- Outermost piece on each end of a linear slide's carriage. It presses a rubber seal flat and meets the end buffers.
- Datum: the screw's axis.
- It rests on four plastic collars, 5.8 mm in diameter, at (±8.5, −17) and (±26.2, +14.2) mm, and is held by M3 screws through them.
- The collars stand 0.8 mm high on a plastic cap, with the 1 mm seal between cap and plate. Three ribs across the cap, at heights of −2, +3 and +8 mm, back the seal where the buffers strike.
- Two 1 mm wire tips come through the seal at (±28, −12) and must be held sideways here.
- Buffers of 14 mm diameter strike at (±25, +3). Worst case: 42 kg at 500 mm/s, with 718 N still pushing.
- A 15 mm screw turns through the middle.
- It travels in a rail channel 62 mm wide with its floor 22 mm below the axis.
- Every millimetre of thickness is lost from the stroke at both ends.
- 1,200 a year.

This plate has to be thin, yet come back flat after a blow, so it is spring steel, 0.91 mm thick. The plastic cap behind the seal supports it; the plate's job is to spread the buffer's push over that support.

Its outline is 60 × 39 mm with rounded corners, which clears the channel by 1 mm at the sides and floor and covers nearly all of each buffer's face. The middle hole is 18 mm, 1.5 mm clear of the screw.

Two hole sizes do different work. The four at 3.4 mm pass the M3 screws but are smaller than the collars, so the plate stops on them and the seal is squeezed by a fixed amount. The two at 1.2 mm fit closely round the wire tips and lock them. A flat profile with small holes suits laser cutting, followed by tumbling and blackening.

The part in CadQuery (millimetres):

```python
"""Wiper plate. Backs the wiper, locks the retainers and meets the buffers."""

import cadquery as cq

CLEAR = {3: 3.4, 4: 4.5, 6: 6.6}
AXIS_Z = 32
TRACK_Z = 20
WIRE_TIP_X = 28
WIRE_HOLE_D = 1.2
BLOCK_W = 60
BLOCK_Z0 = 11
BLOCK_Z1 = 50
SCREW_HOLE_D = 18
RETURN_R = 2.5
RETURN_BOLTS = [(s * x, z - AXIS_Z) for s in (-1, 1) for x, z in ((8.5, 15), (26.2, 46.2))]
BACKING_T = 0.91


def pair(x, y=0):
    return [(-x, y), (x, y)]


WIRE_HOLES = pair(WIRE_TIP_X, TRACK_Z - AXIS_Z)


def holes(spots, d):
    return cq.Workplane("XY").pushPoints(spots).circle(d / 2).extrude(BACKING_T)


plate = (
    cq.Workplane("XY")
    .center(0, (BLOCK_Z0 + BLOCK_Z1) / 2 - AXIS_Z)
    .rect(BLOCK_W, BLOCK_Z1 - BLOCK_Z0)
    .extrude(BACKING_T)
    .edges("|Z")
    .fillet(RETURN_R)
    .cut(holes([(0, 0)], SCREW_HOLE_D))
    .cut(holes(RETURN_BOLTS, CLEAR[3]))
    .cut(holes(WIRE_HOLES, WIRE_HOLE_D))
)

result = plate
```
